A wheeled robot carries both its wheel drives on one part that swings under the floor, so the wheels follow the ground. Design that part. Datum: midway between the wheels, y backward.

- Two drive housings stand on it, each held from below by M6 screws at x = 116 and 148, y = ±19, mirrored to the other side.
- Two hinge blocks, 30 x 60 mm, stand on it at x = ±147, y = -130, with M6 threads at y = -150 and -110.
- At x = ±124, y = 64 an M6 jack screw must be adjustable from below. Each pushes up a spring of 63 N, up to 90 N in use.
- Each wheel presses up with as much as 174 N at x = ±190.
- Room: wheels begin at x = ±168, hinge hangers at ±163. The top face is 39 mm above the ground, and 25 mm must stay free below.
- Indoor use; one a year.

Everything here bolts to one level, so a flat plate does the job: 10 mm 6061-T6, laser cut, with its holes drilled in a jig. It leaves 29 mm to the ground.

The wheel load lies 58 mm outside the middle of the housing's screws, so 174 N makes 10 N m that tries to splay the wheels. One plate across both sides lets the two moments cancel. Over about 170 mm of width the section is 170 x 10² / 6 = 2,830 mm³, and the stress is under 4 MPa. Its stiffness counts for more: with 170 x 10³ / 12 = 14,170 mm⁴ and 69,000 MPa, the 132 mm from the middle to the housing's screws bend by 10,100 x 132 / (69,000 x 14,170) = 0.0014 rad. That is 0.08° on each side, so the wheels stay upright.

The plate is 324 mm wide, which clears the hangers by 1 mm and the wheels by 6. It reaches out only where something stands on it: two ears forward to y = -160 under the hinge blocks, and two lobes back to 81.5 round the jack screws. Those screws run in M6 threads through the full 10 mm. All other holes are 6.6 mm clearance.

CAD program (FreeCAD, mm):

```python
"""Drive plate. The swing under the robot's floor; both drives come out on it, with their wheels. z = 0 is its underside, 29 mm above the ground"""

import math
import FreeCAD as App
import Part
from FreeCAD import Vector

SIDES = (-1, 1)
CLEAR = {2: 2.4, 2.5: 2.9, 3: 3.4, 4: 4.5, 5: 5.5, 6: 6.6, 8: 9}  # ISO 273 medium


def pm(size, about=0):
    """The two places that lie size to each side of about."""
    return about - size, about + size


def grid(xs, ys, zs):
    """Every point whose coordinates come from the three lists; a single number stands for a list of one."""
    xs, ys, zs = (v if isinstance(v, (tuple, list)) else (v,) for v in (xs, ys, zs))
    return [Vector(x, y, z) for x in xs for y in ys for z in zs]


HOUSING_X = 104
HOUSING_BOLT_X = (12, 44)
HOUSING_BOLT_Y = 19
SWING_Y = -130
DRIVE_PLATE_X = 162
DRIVE_PLATE_Y = (-120, 50)
DRIVE_PLATE_T = 10
KNUCKLE = (30, 60, 20)
KNUCKLE_SCREW_Y = 20
DRIVE_SPRING_AT = (124, 64)
DRIVE_SPRING = dict(wire=2.2, outer=32, active_coils=8, free_length=112, fitted_length=56)


def rods(d, length, points):
    """Cylinders that start at the points and run upwards."""
    return [Part.makeCylinder(d / 2, length, p) for p in points]


def profile(points, radius):
    """A polygon's face; a corner is rounded by its third number, or else by radius."""
    corners = [Vector(p[0], p[1], 0) for p in points]
    ends, edges = [], []
    for k, (p, here) in enumerate(zip(points, corners)):
        r = p[2] if len(p) > 2 else radius
        a = corners[k - 1] - here
        b = corners[(k + 1) % len(corners)] - here
        a.normalize()
        b.normalize()
        half = a.getAngle(b) / 2
        middle = a + b
        middle.normalize()
        ends.append((here + a * (r / math.tan(half)), here + middle * (r / math.sin(half) - r), here + b * (r / math.tan(half))))
    for k, (start, middle, end) in enumerate(ends):
        if (ends[k - 1][2] - start).Length > 1e-6:
            edges.append(Part.LineSegment(ends[k - 1][2], start).toShape())
        edges.append(Part.Arc(start, middle, end).toShape())
    return Part.Face(Part.Wire(edges))


def across(corners):
    """A line of corners on the left, with its mirror image on the right before it."""
    return [(-p[0], *p[1:]) for p in corners[::-1]] + list(corners)


HOUSING_BOLTS = grid([s * (HOUSING_X + x) for s in SIDES for x in HOUSING_BOLT_X], pm(HOUSING_BOLT_Y), 0)
KNUCKLE_X = DRIVE_PLATE_X - KNUCKLE[0] / 2
KNUCKLE_BOLTS = grid(pm(KNUCKLE_X), pm(KNUCKLE_SCREW_Y, SWING_Y), 0)
DRIVE_SPRINGS = grid(pm(DRIVE_SPRING_AT[0]), DRIVE_SPRING_AT[1], 0)

nose, (x, y), r = SWING_Y - KNUCKLE[1] / 2, DRIVE_SPRING_AT, DRIVE_SPRING["outer"] / 2 + 1.5
front = [(DRIVE_PLATE_X - 2 * KNUCKLE[0], DRIVE_PLATE_Y[0]), (DRIVE_PLATE_X - KNUCKLE[0] - 6, nose), (DRIVE_PLATE_X, nose, 2)]
rear = [(DRIVE_PLATE_X, DRIVE_PLATE_Y[1]), (x + r, y + r), (x - r, y + r), (x - 2 * r, DRIVE_PLATE_Y[1])]
plate = profile(across(front + rear), 6).extrude(Vector(0, 0, DRIVE_PLATE_T))
plate = plate.cut(rods(CLEAR[6], DRIVE_PLATE_T, HOUSING_BOLTS + KNUCKLE_BOLTS))
plate = plate.cut(rods(6, DRIVE_PLATE_T, DRIVE_SPRINGS))

result = plate
Part.show(result)
```
